Lid of a vented hot-water tank in a coffee brewer; x right, y back from the tank's axis.

- Tank flange: 123 mm across. The head's floor surrounds it, 0.9 mm below its top.
- Gasket: 120 × 112 mm, 4 mm thick, working at 3.2 mm, never under 3.0.
- Clamp: 560 N through a 96 × 12 mm bar along x, welded on top.
- Water rests 9.2 mm above the flange and swells by 76 mL; fittings take 12 mL of the space.
- Heater studs, 12.7 mm: (−28, 20), (−4, 28), on 19 mm seals.
- 11.1 mm studs: (21.7, 19.0), (33.8, −20.3), (5, −19), on 17 mm seals.
- Welded dip tube, 15.875 mm: (−22, −22).
- Push-in elbows: 13 mm hole at (0, −38), 8 mm at (20, −38).
- Drinking water at 96 °C, steam.
- Press depth: 40 mm.
- 3,000 a year.

The swelling water and the fittings need 88 mL above the resting level. A flat lid has no such room, so the middle is raised into a crown of 103 mm inside diameter. Its underside is 10.8 mm above the water: 10.8 mm × 83 cm² = 90 mL.

The crown's flat must also hold every seal. The outermost bonded seal reaches 39.4 + 8.5 = 47.9 mm from the axis, the vent elbow's shoulder 48.4 mm, and the flat extends to 49 mm.

Outside the crown, a flat ring presses the gasket, and a skirt turns down round the flange with 0.3 mm of radial play, which centres the lid. The skirt ends 0.1 mm above the head's floor when the gasket is at 3.2 mm. Further tightening stops there, at 3.1 mm.

The material is stainless 304, 1.21 mm thick, which takes the welds and hot water. The crown is drawn and the skirt wiped down, about 22 mm deep in all. The holes are pierced last, so that drawing cannot distort them.

The part in CadQuery (millimetres):

```python
"""Tank lid. The crown holds the air space and sheds drips; the skirt centres the lid and limits the gasket's squeeze."""

import cadquery as cq

T = 0.91
HEAD_Z = 594
FLANGE_R = 61.5
TANK_LID_T, TANK_LID_R, TANK_LID_H, SKIRT_R, SKIRT_GAP, DRAW_R = 1.21, 51.5, 23, FLANGE_R + 0.3, 0.1, 2.5
GASKET_SET = 3.2
INLET, OUTLET, VENT, BULB = (-22, -22), (0, -38), (20, -38), (5, -19)
ELEMENT = [(-28, 20), (-4, 28)]
DIP_D = 15.875
ELBOW_HOLE = 13
VENT_HOLE = 8
FLANGE_Z, TANK_LID_Z = HEAD_Z + 2 * T, HEAD_Z + TANK_LID_H
UNF_HOLE = 11.5
ELEMENT_THREAD = 12.7
COIL_R = 46
COIL_START = 83
COIL_SWEEP = 5932
COIL_BEND = 26
TUCKS = (90, 118)
GRIP = 10


def turn(angle):
    return cq.Location((0, 0, 0), (0, 0, 1), angle)


COIL_ENDS = [(turn(angle) * cq.Location((COIL_R - COIL_BEND, way * GRIP, 0)), way * tuck, way)
             for angle, tuck, way in zip((COIL_START, COIL_START + COIL_SWEEP), TUCKS, (-1, 1))]
COIL_OUT, COIL_IN = ((centre * turn(tuck) * cq.Location((COIL_BEND, way * (GRIP + COIL_BEND), 0))).toTuple()[0][:2]
                     for centre, tuck, way in COIL_ENDS)


def holes(d, points, depth=3):
    return cq.Workplane("XY").pushPoints(points).circle(d / 2).extrude(-depth)


SEAL_Z = FLANGE_Z + GASKET_SET - TANK_LID_Z
SKIRT_Z = T + SKIRT_GAP - TANK_LID_H
OUTER_R = DRAW_R + TANK_LID_T
TANK_LID_HOLES = [(ELEMENT_THREAD + 0.3, ELEMENT), (UNF_HOLE, [COIL_IN, COIL_OUT, BULB]), (DIP_D + 0.1, [INLET]), (ELBOW_HOLE, [OUTLET]), (VENT_HOLE, [VENT])]
pierced = True

result = (
    cq.Workplane("XZ")
    # inner face, from the crown down to the skirt
    .moveTo(0, -TANK_LID_T)
    .lineTo(TANK_LID_R - DRAW_R, -TANK_LID_T)
    .tangentArcPoint((DRAW_R, -DRAW_R))
    .lineTo(TANK_LID_R, SEAL_Z + OUTER_R)
    .tangentArcPoint((OUTER_R, -OUTER_R))
    .lineTo(SKIRT_R - DRAW_R, SEAL_Z)
    .tangentArcPoint((DRAW_R, -DRAW_R))
    .lineTo(SKIRT_R, SKIRT_Z)
    # outer face, back up to the crown
    .lineTo(SKIRT_R + TANK_LID_T, SKIRT_Z)
    .lineTo(SKIRT_R + TANK_LID_T, SEAL_Z - DRAW_R)
    .tangentArcPoint((-OUTER_R, OUTER_R))
    .lineTo(TANK_LID_R + OUTER_R, SEAL_Z + TANK_LID_T)
    .tangentArcPoint((-DRAW_R, DRAW_R))
    .lineTo(TANK_LID_R + TANK_LID_T, -OUTER_R)
    .tangentArcPoint((-OUTER_R, OUTER_R))
    .lineTo(0, 0)
    .close()
    .revolve(360, (0, 0, 0), (0, 1, 0))
)
for d, places in TANK_LID_HOLES if pierced else []:
    result = result.cut(holes(d, places))
```
